Four folding legs, 4,000 a year, let a camera track stand without a tripod, and one design must fit all four corners. Each turns on an M6 thumb screw in the end block's face, whose 11 mm collar holds it against 24 radial V-gaps of 60 degrees, cut between radii 6.2 and 9.2 mm and 1.3 to 1.6 mm deep, one of them lying horizontal; it carries a rubber foot 10 mm high on an M5 x 16 stud with a 2.5 mm lock nut, and takes 115 N there. The pivots are 132 mm apart, with both legs folded inward between them; at 15 degrees below horizontal the foot must reach at least 27 mm below the pivot, to keep the track's mount off the ground.

The load should rest on teeth, not on friction, so the leg carries a raised ring of 24 face teeth, 13 to 18 mm in diameter, that mesh with the block every 15 degrees. The body stands 0.8 mm off the block, so only the teeth touch. Lifting it 1.5 mm frees them.

I mill it from 6061 and anodise it; a pointed 60 degree cutter makes the gaps. The arm is 10 mm high and 12.7 mm thick, blended into the 22 mm hub with 12 mm radii. Where it becomes parallel, 34.5 mm from the foot, the stress is at most 115 × 34.5 / 212 = 19 MPa.

The foot's hole is 50 mm from the pivot, which puts the foot about 30 mm below the pivot at 15 degrees. The arm ends at 58 mm, so two folded legs leave 16 mm between their tips. The M5 thread runs right through, so the foot fits from either side and left and right legs are the same.

The model, in CadQuery:

```python
"""Leg. z runs outward from the end block's face. The foot screws in from either side, so that one leg fits all four corners."""

from math import radians, tan
import cadquery as cq

M5 = (5, 0.8)
CLEAR_6 = 6.2
EDGE = 0.4  # chamfer on milled outlines
LEG_R = 11
LEG_T = 13.5
LEG_GAP = 0.8
LEG_REACH = 50
LEG_H = 10
TEETH, TOOTH_ANGLE, TOOTH_H, TOOTH_RING, TOOTH_CUT = 24, 60, 1.2, (13, 18), (6.2, 9.2)  # face teeth between leg and block
FOOT_D = 12


def make_ring(bore, outside, length):
    return cq.Workplane("XY").circle(outside / 2).circle(bore / 2).extrude(length)


def tooth_depth(radius):
    """The roots fall outward, so that tooth and gap are equally wide at half height."""
    return TOOTH_H / 2 + radius * tan(radians(90 / TEETH)) / tan(radians(TOOTH_ANGLE / 2))


def make_tooth_gap():
    """What a pointed mill cuts below z = 0, along x."""
    flank = tan(radians(TOOTH_ANGLE / 2))
    inner, outer = (
        [(0, -tooth_depth(r)), (tooth_depth(r) * flank, 0), (-tooth_depth(r) * flank, 0)]
        for r in TOOTH_CUT
    )
    return (
        cq.Workplane("YZ")
        .workplane(offset=TOOTH_CUT[0])
        .polyline(inner)
        .close()
        .workplane(offset=TOOTH_CUT[1] - TOOTH_CUT[0])
        .polyline(outer)
        .close()
        .loft(ruled=True)
    )


arm = (
    cq.Workplane("XY", origin=(0, 0, LEG_GAP))
    .box(LEG_REACH + FOOT_D / 2 + 2, LEG_H, LEG_T - LEG_GAP, centered=(False, True, False))
    .edges("|Z and >X")
    .fillet(2)
)
leg = (
    cq.Workplane("XY", origin=(0, 0, LEG_GAP))
    .circle(LEG_R)
    .extrude(LEG_T - LEG_GAP)
    .union(arm)
    .edges("|Z")
    .edges("<X")
    .fillet(12)
    .faces(">Z")
    .edges()
    .chamfer(EDGE)
    .faces(">Z")
    .workplane(origin=(0, 0, 0))
    .hole(CLEAR_6)
)

leg = leg.union(make_ring(*TOOTH_RING, TOOTH_H + LEG_GAP).translate((0, 0, -TOOTH_H)))
gap = make_tooth_gap().rotate((0, 0, 0), (1, 0, 0), 180).translate((0, 0, -TOOTH_H))
for i in range(TEETH):
    leg = leg.cut(gap.rotate((0, 0, 0), (0, 0, 1), (i + 0.5) * 360 / TEETH))

foot_hole = (
    cq.Workplane("XZ", origin=(LEG_REACH, 0, (LEG_GAP + LEG_T) / 2))
    .circle(M5[0] / 2)
    .extrude(LEG_H, both=True)
)
result = leg.cut(foot_hole)
```
